A part stocker needs its left rear flank closed between a frame post and the opening where its lift works. Taking the dial's axis and the floor as datum, the post's rear face is at y = 194 mm, from x = -586 to -536, with M6 threads at x = -568 and heights 450, 730, 1010 and 1290; the deck, at height 367, has one M6 thread at (-410, 317), and a neighbouring guard ends at (-331, 403), joined by a roof at height 1354. Stacks and their holders turn inside a radius of 450 mm, coolant splashes, and the guard carries little beyond its own weight; we build 40 a year.

This is a screen with almost no load, so 2 mm DC01 sheet is enough, laser-cut, folded and powder-coated. A narrow flange lies on the post and takes the four screws. From there one bend of 47° sends a wall 283 mm long back and inward, to about (-354, 404). It passes some 530 mm from the axis, well outside the stacks, and stops about 20 mm short of the neighbouring guard.

The wall reaches up to 1354 to meet the roof. Its lower edge stays 8 mm over the deck, except for a length of 158 mm that is folded toward the dial as a foot for the deck screw. That fold also steadies the long lower edge.

Post and deck threads can't be trusted to agree exactly, so the holes are 12 mm for M6 screws with large washers.

The model, in FreeCAD:

```python
"""Left side guard."""

import math
import FreeCAD as App
import Part
from FreeCAD import Vector

X, Y, Z = Vector(1, 0, 0), Vector(0, 1, 0), Vector(0, 0, 1)

DECK_TOP = 367
FRAME_X = 586
FRAME_Y = 144
TUBE = 50
FRAME_BACK = FRAME_Y + TUBE
GUARD_TOP = 1354
SIDE_T, SIDE_ROOT, SIDE_ANGLE, SIDE_L = 2, 549, 47, 283
FOOT_FLANGE = 30
GUARD_HOLE = 12
SIDE_SCREW_X, SIDE_SCREW_ZS = 568, (450, 730, 1010, 1290)
SIDE_SCREWS = [Vector(SIDE_SCREW_X, FRAME_BACK + SIDE_T, z) for z in SIDE_SCREW_ZS]
SIDE_FOOT_AT = (410, 317)


def block(x0, x1, y0, y1, z0, z1):
    return Part.makeBox(x1 - x0, y1 - y0, z1 - z0, Vector(x0, y0, z0))


def holes(places, d, depth, axis):
    """Holes from each place, against axis."""
    return [Part.makeCylinder(d / 2, depth, place, -axis) for place in places]


def bend_radius(t):
    return t if t < 3 else t + 1


def flange(start, end, out, toward, leg, t, angle=90):
    """Folds a sheet's edge. start and end lie on its inner face, where the bend begins; the sheet runs out to there and turns toward.
    Gives the solid, and the flange's inner face as a place: x runs down the leg, y along the bend, z away from the metal."""
    r, a = bend_radius(t), math.radians(angle)
    way = out * math.cos(a) + toward * math.sin(a)
    normal = toward * math.cos(a) - out * math.sin(a)

    def on_bend(radius, turn):
        return start + toward * r + (out * math.sin(turn) - toward * math.cos(turn)) * radius

    inner = [on_bend(r, turn) for turn in (0, a / 2, a)]
    outer = [on_bend(r + t, turn) for turn in (0, a / 2, a)]
    inner_tip, outer_tip = inner[2] + way * leg, outer[2] + way * leg
    profile = Part.Wire([
        Part.Arc(*inner).toShape(),
        Part.LineSegment(inner[2], inner_tip).toShape(),
        Part.LineSegment(inner_tip, outer_tip).toShape(),
        Part.LineSegment(outer_tip, outer[2]).toShape(),
        Part.Arc(*reversed(outer)).toShape(),
        Part.LineSegment(outer[0], inner[0]).toShape(),
    ])
    solid = Part.Face(profile).extrude(end - start)
    return solid, App.Placement(inner[2], App.Rotation(way, normal.cross(way), normal, "ZXY"))


def guard_foot(leg, first, last, t):
    """Folds a foot out from the lower edge of an upright sheet. leg is its front face; the foot turns to the back."""
    start, end = (leg.multVec(Vector(s, 0, -t)) for s in (first, last))
    start.z = end.z = DECK_TOP + t + bend_radius(t)
    foot, _ = flange(start, end, -Z, -leg.Rotation.multVec(Z), FOOT_FLANGE, t)
    return foot


def make_right_side_guard():
    foot = DECK_TOP + SIDE_T + bend_radius(SIDE_T)
    panel = block(SIDE_ROOT, FRAME_X - 4, FRAME_BACK, FRAME_BACK + SIDE_T, foot + 4, GUARD_TOP)
    side, wall = flange(
        Vector(SIDE_ROOT, FRAME_BACK + SIDE_T, foot + 4),
        Vector(SIDE_ROOT, FRAME_BACK + SIDE_T, GUARD_TOP),
        -X, Y, SIDE_L, SIDE_T, SIDE_ANGLE)
    tab = block(80, SIDE_L - 45, -4, 0, -SIDE_T, 0).transformed(wall.toMatrix())
    sheet = panel.multiFuse([side, tab, guard_foot(wall, 80, SIDE_L - 45, SIDE_T)]).removeSplitter()
    screws = holes(SIDE_SCREWS, GUARD_HOLE, SIDE_T, Y)
    screws += holes([Vector(*SIDE_FOOT_AT, DECK_TOP + SIDE_T)], GUARD_HOLE, SIDE_T, Z)
    return sheet.cut(screws)


shape = make_right_side_guard()

result = shape.mirror(Vector(0, 0, 0), X)
Part.show(result)
```
